An upright air cylinder lowers a row of suction cups onto a bag. Design the seat that holds the cylinder and its two guides on a fixed beam.

Datum: the cylinder's axis and the face it stands on.
- The cylinder has a 32 mm bore to ISO 15552: a neck of 30 mm diameter, and four M6 threads on a 32.5 mm square. It stands on top, with its rod downward. Its end cap is 47 mm square.
- Guide rods slide in bronze sleeves of 22 mm outside diameter, 68 mm left and right of the axis. Each sleeve has a 28 mm collar underneath.
- The beam's vertical face is 105 mm behind the axis. It reaches from 27 mm below the datum face to 53 mm above.
- The cylinder's thrust is up to 480 N, either way. It acts on the row of cups, 55 mm in front of the axis.
- Dusty hall; 20 a year.

One flat plate on the beam's face keeps the cylinder and both guides square to the same surface. It is 12 mm S235, 190 × 130 mm.

If the cups are blocked, the full thrust acts 105 + 55 = 160 mm from the beam, because the guides pass the cups' offset on to the plate. It bends the plate at the beam with 480 N × 0.16 m = 77 N m. With 190 × 12² / 6 = 4,560 mm³ this is 17 MPa. Strength would allow a thinner plate; 12 mm gives each sleeve a proper length of seat.

The width leaves 13 mm outside each sleeve's collar. The front edge is 25 mm before the axis, just past the 47 mm end cap.

The laser cuts the outline, a 30.4 mm hole for the neck and four 6.6 mm screw holes. The two sleeve holes are reamed to 22 mm, because a laser-cut edge is too rough and too tapered for a press fit. The plate is then welded to the beam.

The part in build123d (millimetres):

```python
"""Lift shelf."""

from functools import cache
from build123d import *

SIDES = (-1, 1)  # left, right
CLEAR = {4: 4.5, 5: 5.5, 6: 6.6, 8: 9, 10: 11, 12: 13.5, 16: 18}
MAIN_TUBE = (80, 80, 4)
TUBE = MAIN_TUBE[0]
POST_Y = (40, 320)
LIFT_Y = 175
LIFT_SHELF = (190, 130, 12)
LIFT_BOLTS = 32.5
GUIDE_ROD_X = 68
SLEEVE_D = 22


def grid(across, along, x=0, y=0):
    return [(x + i * across / 2, y + j * along / 2) for i in SIDES for j in SIDES]


def slab(width, height, radius=0, at=(0, 0)):
    with BuildSketch() as sketch:
        with Locations(at):
            RectangleRounded(width, height, radius) if radius else Rectangle(width, height)
    return sketch.sketch


def holes(face, spots, diameter, depth=None):
    with Locations(*[face * Pos(*spot) for spot in spots]):
        Hole(diameter / 2, depth)


TOP = Location()
LIFT_SHELF_Y = POST_Y[1] - TUBE / 2 - LIFT_SHELF[1] / 2


@cache
def make_lift_shelf():
    """Its origin lies on the cylinder's axis, in the plate's underside, 12 below the face that the cylinder stands on; the beam is toward +y."""
    with BuildPart() as shelf:
        extrude(slab(*LIFT_SHELF[:2], 4, (0, LIFT_SHELF_Y - LIFT_Y)), LIFT_SHELF[2])
        Hole(30.4 / 2)
        holes(TOP, grid(LIFT_BOLTS, LIFT_BOLTS), CLEAR[6])
        holes(TOP, [(s * GUIDE_ROD_X, 0) for s in SIDES], SLEEVE_D)
    return shelf.part


result = make_lift_shelf()
```
